This is one of the two side plates of a hinge bracket on a conveyor stand. The bracket hangs from a cross tube 40 mm high. From the tube's top rear edge, the hinge axis lies 48 mm back and 85 mm down, with an M8 bolt through both plates and a 35 mm square prop between them. The prop leans back up to 47 degrees and pushes on the bolt with 410 N, shared by the plates.

A top piece, its underside 0.7 mm above the tube, and a cross web against the tube's back are welded to each plate. Quantity is 1,200 a year.

Each plate takes 205 N. An L shape carries it: a rib 19 mm wide up the tube's back, and a foot 30 mm high that reaches 60 mm out to the bolt. The corner above the foot is left open.

The rib is worst loaded at the tube's lower edge, where the bolt is 59 mm from its centre. In 3 mm sheet that gives 205 × 59 / (3 × 19² / 6) = 67 MPa, without any help from the web. S355 has plenty in hand.

The inside corner has a 3 mm radius. The bolt hole is 8.4 mm, 12 mm from the foot's end and 15 mm from its bottom. The outline is laser cut, but the hole is drilled after welding, through both plates at once, so that the two line up. Powder coat follows.

The model, in OpenSCAD:

```openscad
// Clevis cheek.

$fn = 96;

CLOSE = 8.4;
EDGE_R = 2;
RAIL_W = 30;
RAIL_H = 40;
RAIL_Z = 208;
INNER_X = 494;
OUTER_X = INNER_X + RAIL_W;
PIVOT_X = 572;
PIVOT_Z = 143;
CLEVIS_H = 100;
CLEVIS_RIB = 19;
CLEVIS_REACH = 60;
CLEVIS_FOOT = 30;
CLEVIS_T = 3;
CLEVIS_HOLE = [PIVOT_X - OUTER_X, PIVOT_Z - RAIL_Z - RAIL_H / 2];
HOOK_PLAY = 0.7;  // gap between the cross tube's top and the top piece, so that the bracket can slide along the tube
eps = 0.01;

// Outline of a cheek, from the cross tube's back and top.
module clevis_cheek() {
    translate([0, -CLEVIS_H])
        offset(r = -CLEVIS_T) offset(delta = CLEVIS_T) {
            square([CLEVIS_RIB, CLEVIS_H + HOOK_PLAY]);
            hull() {
                square([CLEVIS_RIB, CLEVIS_FOOT]);
                for (y = [EDGE_R, CLEVIS_FOOT - EDGE_R])
                    translate([CLEVIS_REACH - EDGE_R, y]) circle(r = EDGE_R);
            }
        }
}

difference() {
    linear_extrude(CLEVIS_T) clevis_cheek();
    translate([CLEVIS_HOLE[0], CLEVIS_HOLE[1], -eps])
        cylinder(d = CLOSE, h = CLEVIS_T + 2 * eps);
}
```
